Fill the space above the supply windings of a transformer coil, so that the end turns cannot slip and the creepage to the output winding is kept.

Datum: the coil's centre, at the top of the turns. The windings form a band from 114 × 85.2 mm (28 mm corners) out to 146.6 × 109 mm (50 mm corners). They have seven layers of wire, with paper between layers. The yoke and its end board leave 5.3 mm above the turns. The barrier inside the band stands 5 mm above them.

Seven insulated leads, 1.25 mm² and about 3 mm thick, rise through this space at the rear. One is 54 mm back and 31 mm to the side. The others are 67.5 mm back, at 17, 7, -1.5, -4.5, -13 and -23 mm. The coil is varnished later. Number a year: 3,000.

The packing is paper tape, wound in beside the turns layer by layer, so it grows with the winding and supports each end turn. A ring fitted afterwards could not get between the layers.

It covers the whole band and is 4 mm high. The paper between the layers stands 1 mm higher, as seven thin edges at 1.7 mm steps across the coil's width, and brings the height to 5 mm. That is level with the barrier and leaves 0.3 mm of play for the end board.

Openings of 4.2 mm let the leads straight up. The two leads only 3 mm apart share one opening, as their holes run together. The lead at 54 mm starts close to the barrier, so its hole breaks through the inner edge of the band.

CAD program (CadQuery, mm):

```python
"""Upper primary margin."""

import cadquery as cq

CORE_W = 168
STACK = 72
LEG = CORE_W / 6
TONGUE = 2 * LEG
FRAME_H = 156
WEDGE_T = 2
FORMER_T, FORMER_R, FORMER_PLAY = 1.5, 4, 0.3  # the bore is 0.6 over the tongue, as on an EI bobbin
COIL_X = 74
COIL_R = 51
FORMER_X, FORMER_Y = STACK / 2 + WEDGE_T + FORMER_T, TONGUE / 2 + FORMER_PLAY + FORMER_T
MARGIN = 5  # paper beyond the copper at each end, for 10 of creepage
BUILD = {"secondary": 11.3, "inner barrier": 0.6, "screen": 0.3, "outer barrier": 0.6, "inner primary": 7.6, "outer primary": 4.3, "wrap": 0.5}
COIL_Y = FORMER_Y + sum(BUILD.values())
LEAF_T, LEAF_H = 0.5, 1  # edges of the layer paper above the packing, drawn thicker than the paper
WINDINGS = {"secondary": {"wire": 2.24, "layers": 4, "amps": 11, "taps": {"18A": 0, "CT": 18, "18B": 36, "100V": 136, "110V": 146}},
            "inner primary": {"wire": 1.45, "layers": 4, "amps": 5.3, "taps": {"0V": 0, "220V": 220, "230V": 230, "240V": 240}},  # AWG 15
            "outer primary": {"wire": 1.06, "layers": 3, "amps": 2.55, "taps": {"240V": 0, "460V": 220, "480V": 240}}}
POLES = 6
LINK_T = 1.5
LINK_Z = 10
BARREL_D = 4.1
LINK_TOP = FRAME_H + LINK_Z + LINK_T
REAR_LEADS = [(1, 0, "0V", "inner primary", "Far sleeve"), (1, 1, "220V", "inner primary", "Rear sleeve"), (1, 2, "230V", "inner primary", "Rear sleeve"),
              (1, 3, "240V", "inner primary", "Rear sleeve"), (1, 3, "240V", "outer primary", "Rear sleeve"),
              (1, 4, "460V", "outer primary", "Rear sleeve"), (1, 5, "480V", "outer primary", "Rear sleeve")]
SERIES_SHIFT = {"inner primary": 1.5, "outer primary": -1.5}  # side by side into the 240 V lug, which puts the two in series
FRONT_Y, START_Y = [27 - 10 * k for k in range(POLES)], 31  # the primary starts just outside the barriers
EXIT_Y = {-1: FRONT_Y, 1: [START_Y, *FRONT_Y[1:]]}
EXIT_D = 4.2
LUG_Z = LINK_TOP + BARREL_D / 2
LOOPS = {"Far sleeve": [(76, LUG_Z), (72, 136), (54, 132)], "Long sleeve": [(76.5, LUG_Z), (76, 125.5), (42, 131.5)],
         "Short sleeve": [(76.5, LUG_Z), (75, 125), (49.5, 132)], "Rear sleeve": [(75.5, LUG_Z), (75.5, 145), (67.5, 131)]}


def span(first, last=None):
    """Where a run of the coil's layers begins and ends, measured from the former."""
    names, builds = list(BUILD), list(BUILD.values())
    return sum(builds[:names.index(first)]), sum(builds[:names.index(last or first) + 1])


def outline(build):
    """Half length, half width and corner radius of the coil at this build."""
    share = build / (COIL_Y - FORMER_Y)
    return FORMER_X + share * (COIL_X - FORMER_X), FORMER_Y + build, FORMER_R + share * (COIL_R - FORMER_R)


def lead_exit(side, pole, net, winding, sleeve):
    """Where a lead leaves the top of the coil, under the end of its sleeve."""
    return side * LOOPS[sleeve][-1][0], EXIT_Y[side][pole] + (SERIES_SHIFT[winding] if net == "240V" else 0)


def block(build, height):
    """The coil filled solid out to this build."""
    x, y, radius = outline(build)
    return cq.Workplane("XY").rect(2 * x, 2 * y).extrude(height).edges("|Z").fillet(radius)


def band(inner, outer, height):
    """The coil's section between two builds, raised to this height."""
    return block(outer, height).cut(block(inner, height))


def margin(*names):
    """Packing beside the turns of these windings, with the edges of the layer paper standing out of it."""
    inner, outer = span(*names)
    layers = sum(WINDINGS[name]["layers"] for name in names)
    step = (outer - inner) / layers
    part = band(inner, outer, MARGIN - LEAF_H)
    for k in range(1, layers + 1):
        part = part.union(band(inner + k * step - LEAF_T, inner + k * step, MARGIN))
    return part


result = (
    margin("inner primary", "outer primary")
    .copyWorkplane(cq.Workplane("XY", origin=(0, 0, MARGIN)))
    .pushPoints([lead_exit(*row) for row in REAR_LEADS])
    .hole(EXIT_D)
)
```
